Design the handle bar of a pry bar whose head swings in its end and locks. The datum is the pivot axis at mid-thickness, x toward the tip, z up. The head's hub is 60 mm across and 17 mm thick. Its pin is 10.9 mm down to z = -8.65 and 8.9 mm below, with a 14 mm head whose underside is at z = 13.5. A locking slider 11.05 mm wide moves back 5 mm. Locked, its body spans x = -47 to -26 down to z = -8.5, its thumb pad reaches x = -56 at z = 3.15, and its tongue x = -16.5 at z = 11.15. A 4 × 28 mm cross pin retains it at x = -40, z = 10; a 5.5 mm spring bears at x = -56.9, z = -1.5. A soft grip, 30 × 18 mm, covers x = -238 to -399; behind x = -292 it swells by 4 mm toward -y. The slider pushes sideways with 17 kN when 1,190 N acts at the butt. Oil, grit and wet; 20,000 a year.

The 17 kN side push and the long lever call for a hardened forging: 42CrMo4, drop forged flat, with the gap, slot and bores cut soft, then satin chromed. The end is a fork 28 mm thick. Its 17.3 mm gap gives the hub 0.3 mm of side clearance and leaves 5.35 mm cheeks. The gap's root is 2 mm behind the rim, its corners rounded by 6.5 mm cross holes.

The slider gets an 11.2 mm slot. Its well goes down to z = -8.65, so the walls back the slider over the hub's whole thickness, and a 4 mm hole drains it. Two low humps carry the cross pin, and a recess behind gives the thumb room.

The bar is 23 mm wide in the plane of bending and 10 mm thick: 326 N m over about 770 mm³ is 420 MPa. Inside the grip runs a 19 × 8 mm tang, 23 mm wide where it follows the grip's swell, with four 6 mm holes for the plastic to key into.

The part in CadQuery (millimetres):

```python
"""Shank."""

import cadquery as cq

DRAFT, FORGE_R = 5, 3
HUB_R, HUB_T = 30, 17
PIVOT_D = 11
BAR_W, BAR_T, CHEEK_W = 23, 10, 27
FORK_W, FORK_T = 30, 28
GAP, ROOT_X = HUB_T + 0.3, -32
RELIEF_D, RELIEF_X, RELIEF_Z = 6.5, -28.9, 5.5  # two cross holes round the corners of the gap's root
CHEEK_X, WIDE_X, FORK_X, TAPER_X, BLEND_R = -5, -20, -49, -125, 200
MOUTH_X, FLARE_X, FLARE_W, FLARE_T = -238, -218, 28, 13
TANG_X, TANG_END, TANG_W, TANG_T = -252, -384, 19, 8
KEYS, KEY_X, KEY_PITCH, KEY_D = 4, -320, 30, 6  # holes in the tang that the grip is moulded through
SWELL_FROM = -292
SWELL_TO = -306
SWELL = 4
PIN_X, PIN_Z = -40, 10
PIN_D = 4
HUMP_Z, HUMP_R, HUMP_RUN = 18.5, 8, 12
RECESS_X, RECESS_W, RECESS_Z, RECESS_R, RECESS_DRAFT = -94, 13.5, 4, 2, 10
DIMPLE_X, DIMPLE_L, DIMPLE_W, DIMPLE_DEPTH = -70, 11, 7, 0.8
SLOT_FROM, SLOT_TO, SLOT_W = -63, -14, 11.2
SLOT_R = 2.5  # the cutter's corner
PAD_FLOOR, TONGUE_FLOOR = 3, 11  # the slot's floors behind and in front of the pin
WELL_FROM, WELL_TO, DRAIN_D = -52, -30, 4  # centres of the slot's deep part, which backs the pawl over the hub's whole thickness
DOME_D = 14
DOME_Z, DOME_PLAY = FORK_T / 2 - 0.5, 0.3  # the dome's underside stays clear of the spot face, so that only the shoulder seats
SPOT_D, SPOT_Z = DOME_D + 0.5, DOME_Z - DOME_PLAY
TAIL_HOLE = 9


def outline(corners):
    """A face with each corner rounded to its own radius."""
    points = [corner[:2] for corner in corners]
    sketch = cq.Sketch().polygon(points + points[:1]).reset()
    for x, y, radius in corners:
        if radius:
            sketch = sketch.vertices(cq.selectors.NearestToPointSelector((x, y, 0))).fillet(radius).reset()
    return sketch


def other_side(corners):
    return [(x, -y, radius) for x, y, radius in reversed(corners)]


def pocket(x, floor, length, width, radius, height, taper=0):
    """A cutter with rounded corners, standing on its floor."""
    profile = cq.Sketch().rect(length, width).vertices().fillet(radius).reset()
    return cq.Workplane("XY", origin=(x, 0, floor)).placeSketch(profile).extrude(height, taper=taper)


def drafted_body(plan, side, radius):
    """The plan, drafted both ways from the parting and cut to the side view; edges round."""
    body = (
        cq.Workplane("XY")
        .placeSketch(plan)
        .extrude(FORK_T * 0.75, taper=DRAFT)
        .mirror("XY", union=True)
        .intersect(cq.Workplane("XZ").placeSketch(outline(side)).extrude(2 * HUB_R, both=True))
    )
    flats = [f for f in body.faces().vals() if abs(f.normalAt().z) > 0.5]
    edges = [e for f in flats for e in f.Edges()]
    rim = [e for e in edges if sum(e.isSame(other) for other in edges) == 1]
    return body.newObject(rim).fillet(radius)


def shank_forging():
    edge = [(0, CHEEK_W / 2, 0), (CHEEK_X, CHEEK_W / 2, 60), (WIDE_X, FORK_W / 2, 60), (FORK_X, FORK_W / 2, BLEND_R),
            (TAPER_X, BAR_W / 2, BLEND_R), (FLARE_X, BAR_W / 2, 60), (MOUTH_X, FLARE_W / 2, 8), (TANG_X, TANG_W / 2, 15)]
    swell = -TANG_W / 2 - SWELL
    tang = [(TANG_END, TANG_W / 2, 4), (TANG_END, swell, 4), (SWELL_TO, swell, 15), (SWELL_FROM, -TANG_W / 2, 15)]
    plan = outline(edge + tang + other_side(edge)).circle(CHEEK_W / 2).reset().clean()
    hump = [(FORK_W, FORK_T / 2, 0), (PIN_X + HUMP_RUN, FORK_T / 2, HUMP_R), (PIN_X, HUMP_Z, HUMP_R),
            (PIN_X - HUMP_RUN, FORK_T / 2 - 0.5, HUMP_R)]
    bar = [(TAPER_X, BAR_T / 2, BLEND_R), (FLARE_X, BAR_T / 2, 100), (MOUTH_X, FLARE_T / 2, 15),
           (TANG_X, TANG_T / 2, 20), (TANG_END - 1, TANG_T / 2, 0)]
    belly = [(PIN_X, -FORK_T / 2, 100), (FORK_W, -FORK_T / 2, 0)]
    forging = drafted_body(plan, hump + bar + other_side(bar) + belly, FORGE_R)
    # thumb recess, with a shallow dimple in its floor
    recess = pocket((RECESS_X + FORK_X) / 2, RECESS_Z, FORK_X - RECESS_X, RECESS_W, RECESS_R, FORK_T / 2, -RECESS_DRAFT)
    dimple = pocket(DIMPLE_X, RECESS_Z - DIMPLE_DEPTH, DIMPLE_L, DIMPLE_W, 1, 2 * DIMPLE_DEPTH, -30)
    return (
        forging.cut(recess)
        .faces(cq.selectors.NearestToPointSelector((DIMPLE_X, 0, RECESS_Z)))
        .edges()
        .fillet(1.5)
        .cut(dimple)
    )


def keyed_forging():
    return (
        shank_forging()
        .copyWorkplane(cq.Workplane("XY", origin=(KEY_X, 0, FORK_T / 2)))
        .rarray(KEY_PITCH, KEY_PITCH, KEYS, 1)
        .hole(KEY_D)
    )


shank = keyed_forging()

# fork gap with its rounded root, and the cross hole for the pawl pin
gap = (
    cq.Sketch()
    .push([(RELIEF_X + HUB_R, 0)])
    .rect(2 * HUB_R, GAP)
    .reset()
    .push([(ROOT_X + HUB_R, 0)])
    .rect(2 * HUB_R, 2 * RELIEF_Z)
    .reset()
    .push([(RELIEF_X, RELIEF_Z), (RELIEF_X, -RELIEF_Z)])
    .circle(RELIEF_D / 2)
    .reset()
    .push([(PIN_X, PIN_Z)])
    .circle(PIN_D / 2)
    .reset()
    .clean()
)
shank = shank.cut(cq.Workplane("XZ").placeSketch(gap).extrude(FORK_W, both=True))

# pawl slot: shallow under the pad and the tongue, with a drained well between them
for start, end, floor in ((SLOT_FROM, PIN_X, PAD_FLOOR), (PIN_X, SLOT_TO, TONGUE_FLOOR)):
    shank = shank.cut(pocket((start + end) / 2, floor, end - start, SLOT_W, SLOT_R, HUMP_Z))
well = (
    cq.Workplane("XY", origin=((WELL_FROM + WELL_TO) / 2, 0, -GAP / 2))
    .slot2D(WELL_TO - WELL_FROM + SLOT_W, SLOT_W)
    .extrude(FORK_T)
)
shank = (
    shank.cut(well)
    .copyWorkplane(cq.Workplane("XY", origin=(0, 0, FORK_T / 2)))
    .pushPoints([(WELL_FROM, 0)])
    .hole(DRAIN_D)
)

# spot face and bore for the rivet in the upper cheek, and the hole for its tail in the lower
shank = (
    shank.copyWorkplane(cq.Workplane("XY", origin=(0, 0, FORK_T / 2)))
    .pushPoints([(0, 0)])
    .cboreHole(PIVOT_D, SPOT_D, FORK_T / 2 - SPOT_Z, FORK_T / 2)
    .pushPoints([(0, 0)])
    .hole(TAIL_HOLE)
)

result = shank
```
